Patients who cannot grip are strapped to a rolling therapy ball of 70 mm radius. This part is the bar at one side of the hand round which two straps, 25 mm wide and 2 mm thick, are threaded and slide. In its own plane through the ball's centre, the straps sit 2° to one side of the middle and 23° to the other. A groove in the ball under it has its floor 65.5 mm from the centre, and at least 8 mm must stay free above that floor for threading. It is held in two parallel sockets, 93 mm apart, bored to suit it; their floors lie 20 mm from the centre line and their mouths 31 mm. In each socket an M4 cup-point set screw, 5 mm from the floor, clamps the plain round leg from the side. Either strap may pull with 100 N, in any direction. Skin and sweat touch it, and it must be replaceable. The yearly need is 1,600.

A single bent wire gives a smooth bar and both legs with no joint. The worst pull is square to its plane. At the middle, 50 N on each leg, 45 mm from the socket's mouth, makes 2,250 N mm. In 4 mm wire that is 360 MPa; in 3 mm wire it would be 850. I take 4 mm stainless 304, bright-drawn to at least 500 MPa yield and not annealed, and polish it for the skin and the straps.

The bar follows an arc of 76 mm radius about the ball's centre, which leaves 8.5 mm above the groove's floor. Corners of 7 mm radius keep the arc running to 35° each side, so the outer strap, whose edge lies near 32°, still sits on it. They stretch the wire's outside by 29 %, so I ask for 25 % elongation and check the first bends.

The outer strap can load one leg with up to 82 N × 39 mm, or 510 MPa, just over the least yield, so that pull has to be tested.

The part in build123d (millimetres):

```python
"""Side rail."""

import math
from build123d import *

WIRE_D = 4
WIRE_CHAMFER = 0.3
RAIL_R, RAIL_HALF, RAIL_CORNER = 76, 46.5, 7
RAIL_FOOT = 20  # the legs' ends, from the centre


def cos(degrees):
    return math.cos(math.radians(degrees))


def bail(radius, half, corner):
    """Where a bail's leg ends and its corner begins, and the half angle of its arc."""
    angle = math.degrees(math.asin((half - corner) / (radius - corner)))
    return (radius - corner) * cos(angle), angle


def bail_line(radius, half, corner, foot):
    knee, angle = bail(radius, half, corner)
    with BuildLine() as line:
        Line((half, foot), (half, knee))
        CenterArc((half - corner, knee), corner, 0, 90 - angle)
        CenterArc((0, 0), radius, 90 - angle, 2 * angle)
        CenterArc((corner - half, knee), corner, 90 + angle, 90 - angle)
        Line((-half, knee), (-half, foot))
    return line.line


with BuildPart() as part:
    with BuildSketch(Plane.XZ.offset(-RAIL_FOOT)), Locations((RAIL_HALF, 0)):
        Circle(WIRE_D / 2)
    sweep(path=Wire(bail_line(RAIL_R, RAIL_HALF, RAIL_CORNER, RAIL_FOOT).edges()))
    chamfer(part.edges().filter_by_position(Axis.Y, RAIL_FOOT - 0.1, RAIL_FOOT + 0.1), WIRE_CHAMFER)

result = part.part
```
